A coil spring presses a scrubber's brush deck to the floor. Its top end bears on the underside of the chassis plate, which is 5 mm mild steel, and needs something to keep it in place there.

Take the spring's axis on the plate's underside as the datum. The spring is 49 mm outside and 42 mm inside, of 3.5 mm wire. It is 140 mm long at work, 100 mm with the deck raised and 165 mm with worn brushes, and pushes with 56 to 146 N. It always stays compressed. As the deck moves, the spring's lower end wanders about 10 mm fore and aft.

Spray and detergent reach the spot. 1,500 a year.

The spring's push goes straight into the chassis plate. What is left for this part is to stop the top coil from creeping sideways as the lower end wanders by 10 mm, and that is a small force.

So it is a ring inside the spring: a piece of 40 by 2 mm steel tube, sawn to 15 mm and welded to the plate from inside its bore. The 42 mm spring slips over it with 1 mm all round. That gap has no room for a weld: a fillet of 2 or 3 mm on the outside would hold the end coil off the plate, so the outside stays clean. A ring outside the coils would do too, but it would take a bigger tube.

At 15 mm it reaches well past the end coil, and even with the spring at 100 mm it stays far from the other end. S235 matches the plate for welding, and both are powder-coated together. The saw burrs are tumbled off first, so that the edge doesn't scratch the spring.

CAD program (CadQuery, mm):

```python
"""Upper spring seat. z = 0 is the chassis plate's underside, and +z points down from it, toward the deck."""

import cadquery as cq

SPRING_SEAT = (40, 2, 15)


def tube(d, wall, length):
    return cq.Workplane("XY").circle(d / 2).circle(d / 2 - wall).extrude(length)


result = tube(*SPRING_SEAT)
```
